We need the top plate of a quadcopter's hub, 40 a year. Datum: hub centre, x to the nose.

Four arms lie under it on the diagonals, each with M5 bolts at 90, 145 and 200 mm radius. Eight M4 spacers stand at 215 mm radius, 22.5° either side of each arm. In a hard landing an arm puts up to 5.4 kN into the plate, in its plane.

A 94 mm square circuit board with 5 mm corner chamfers lies below the centre and must lift out upwards. Power plugs 22 mm wide stick out from the middle of its edges, to 76 mm from the centre, and are unplugged by hand. Above, the flight controller hangs on four dampers with 6 mm necks, on 124 × 66 mm. Cable bundles come up at x = ±120. An 8 mm mast peg stands at (38, -64), and three pillars that bear the hub's cover stand at (38, 64) and (-38, ±64), each held from below by a 2.9 mm tapping screw. A regulator board lies below, and a screwdriver must reach its two inner screws, at (125, ±38), through the plate. Each arm's cable loom, 14.5 mm wide, is tied up against the plate by a 4.8 mm cable tie, 204 mm out along the arm and 50 mm to its right, seen from the hub. Outdoor use; keep it light.

The load lies in the plane, so flat sheet does the job: 2 mm 6061-T6, laser-cut and anodised. At 40 a year the laser cuts every opening without tooling.

The outline is an octagon, 440 mm across flats. A flat faces each arm, 20 mm beyond its last bolt, and the corners reach out around the spacers.

The hatch is 100 mm square, 3 mm clear of the board all round. A cross of 156 × 38 mm bays extends it, so that the plugs have room and fingers can reach them.

The damper holes are 6 mm, and the peg's hole is 8.4 mm so that it enters freely. Two 46 mm holes at x = ±120 take grommets for the cables. Large windows between the arms save mass, and outside the hatch the diagonals stay solid apart from their bolt holes, because the arms load them.

The part in CadQuery (millimetres):

```python
"""Upper plate."""

import math
import cadquery as cq

POST_R = 200
ARM_ANGLES = (0, 90, 180, 270)
NOSE_ANGLE = -45
CLEAR = {3: 3.4, 4: 4.5, 5: 5.5, 6: 6.6}  # clearance holes, ISO 273
ROOT_BOLTS = (POST_R - 110, POST_R - 55, POST_R)
WEB_START = 186
HUB_FLATS = 440
HUB_CORNER = 25
PLATE_T = 2
RIM_R, RIM_ANGLE = 215, 22.5  # eight spacers and standoffs, one at each corner
BAY_WINDOW = ((-60, 100), (60, 100), (90, 176), (-90, 176))
DECK_WINDOW, DECK_WINDOW_X = (46, 110), 176
LEAD_HOLE_D = 46
LEAD_HOLE_X = 120
HATCH, HATCH_CORNER, DRIVER_HOLE = 100, 8, 8  # the distribution board lifts out through the hatch
HATCH_BAY = (156, 38)  # lets fingers reach the board's four power plugs
ROOT_TIE_AT, TIE_SLOT = (WEB_START + 18, -50), (5.5, 2)
MAST_AT = (38, -64)
PEG_HOLE = 8.4
TIE_T = 1
LOOM_W = 14.5
ROOT_TIE_SPAN = LOOM_W + TIE_T
REG_X = 150
REG_PITCH = (50, 76)
DAMPER_HOLE = 6
DAMPER_PITCH = (124, 66)


def polar(r, angle):
    return r * math.cos(math.radians(angle)), r * math.sin(math.radians(angle))


def corners(pitch):
    return [(sx * pitch[0] / 2, sy * pitch[1] / 2) for sx in (-1, 1) for sy in (-1, 1)]


def shifted(points, x, y):
    return [(px + x, py + y) for px, py in points]


DIAGONALS = [a - NOSE_ANGLE for a in ARM_ANGLES]
RIM_POINTS = [polar(RIM_R, a + side * RIM_ANGLE) for a in DIAGONALS for side in (-1, 1)]
ROOT_POINTS = [polar(r, a) for a in DIAGONALS for r in ROOT_BOLTS]
DAMPER_POINTS = corners(DAMPER_PITCH)
PILLAR_POINTS = [p for p in corners((2 * MAST_AT[0], 2 * MAST_AT[1])) if p != MAST_AT]  # the mast's foot is the fourth
DRIVER_POINTS = [p for p in shifted(corners(REG_PITCH), REG_X, 0) if p[0] < REG_X]  # over the regulator board's inner screws

plate = (
    cq.Workplane("XY")
    .polygon(8, HUB_FLATS / math.cos(math.radians(RIM_ANGLE)))
    .extrude(PLATE_T)
    .rotate((0, 0, 0), (0, 0, 1), RIM_ANGLE)
    .edges("|Z")
    .fillet(HUB_CORNER)
)

window = cq.Workplane("XY").polyline(BAY_WINDOW).close().extrude(PLATE_T).edges("|Z").fillet(12)
plate = plate.cut(window).cut(window.rotate((0, 0, 0), (0, 0, 1), 180))

holes = [(CLEAR[4], RIM_POINTS), (CLEAR[5], ROOT_POINTS), (CLEAR[3], PILLAR_POINTS), (DAMPER_HOLE, DAMPER_POINTS),
         (LEAD_HOLE_D, [(-LEAD_HOLE_X, 0), (LEAD_HOLE_X, 0)]), (PEG_HOLE, [MAST_AT]), (DRIVER_HOLE, DRIVER_POINTS)]
for d, places in holes:
    plate = plate.cut(cq.Workplane("XY").pushPoints(places).circle(d / 2).extrude(PLATE_T))

hatch = (
    cq.Workplane("XY")
    .rect(HATCH, HATCH)
    .extrude(PLATE_T)
    .union(cq.Workplane("XY").rect(*HATCH_BAY).extrude(PLATE_T))
    .union(cq.Workplane("XY").rect(HATCH_BAY[1], HATCH_BAY[0]).extrude(PLATE_T))
    .edges("|Z")
    .fillet(HATCH_CORNER)
)
deck_windows = (
    cq.Workplane("XY")
    .pushPoints([(-DECK_WINDOW_X, 0), (DECK_WINDOW_X, 0)])
    .rect(*DECK_WINDOW)
    .extrude(PLATE_T)
    .edges("|Z")
    .fillet(12)
)
plate = plate.cut(hatch).cut(deck_windows)

tie_slots = (
    cq.Workplane("XY")
    .pushPoints(shifted([(0, -ROOT_TIE_SPAN / 2), (0, ROOT_TIE_SPAN / 2)], *ROOT_TIE_AT))
    .rect(*TIE_SLOT)
    .extrude(PLATE_T)
    .edges("|Z")
    .fillet(0.3)
)
for a in DIAGONALS:
    plate = plate.cut(tie_slots.rotate((0, 0, 0), (0, 0, 1), a))

result = plate
```
